- Job: keep the thin walls of a long, hollow machine-frame beam in shape. The beam carries a guide rail and a drive screw on top, and it also serves as a fume duct.
- Cavity: 350 mm wide and 745 mm high, measured from its lower inner corner.
- Corners: one upper corner has an inside fold radius of 40 mm, and the lower corner diagonally opposite has 30 mm. Long welds run along the other two.
- Air: up to 2 m³/s passes along the beam to an outlet hole of 440 mm diameter. The part must not choke it.
- Load: about 4 kN from the rail, and up to 13.6 kN along the beam from the screw.
- Environment: warm, dusty smoke.
- Quantity: 160 a year.

The beam needs a cross wall that air can pass through. I cut a flat diaphragm from 12 mm S235 by laser. It measures 350 x 745 mm, the cavity's nominal size, so it touches all four walls. It is welded to two of them before the other two close the beam.

The corners are cut off at 42 mm. That clears the larger fold radius of 40 and leaves the beam's long welds uninterrupted.

The opening is a round-ended slot of 625 x 270 mm. Its area is 270 x 355 + π x 135² = 0.153 m², against 0.152 m² for the 440 mm outlet, so the outlet remains the narrower of the two. At 2 m³/s the air passes at 13 m/s.

This leaves a rim 40 mm wide at the sides and 60 mm at top and bottom, which holds the walls apart and square. The rounded ends avoid sharp corners where cracks could start. They don't keep dust away: it can pile up to 60 mm deep against the lower rim, so the beam's floor must be cleaned out there at service. It is painted with the welded beam.

The part in CadQuery (millimetres):

```python
"""Rear rib.

The origin is the middle of the cavity's section, 175 across and 372.5 up from its lower inner corner.
y points up, z along the beam.
"""

import cadquery as cq

WIDTH, BACK, SIDE = 2620, 2800, 200
REAR_SIDE = BACK - WIDTH + SIDE
UNDER = 130
MAIN_TOP = 905
MAIN_H = MAIN_TOP - UNDER
MAIN_WALL = 15
PLATE = 12
w = REAR_SIDE
h = MAIN_H
t = MAIN_WALL

result = (
    cq.Workplane("XY")
    .rect(w - 2 * t, h - 2 * t)
    .extrude(PLATE)
    .edges("|Z")
    .chamfer(42)
    .faces(">Z")
    .workplane(origin=(0, 0, PLATE))
    .slot2D(h - 2 * t - 120, w - 2 * t - 80, 90)
    .cutThruAll()
)
```
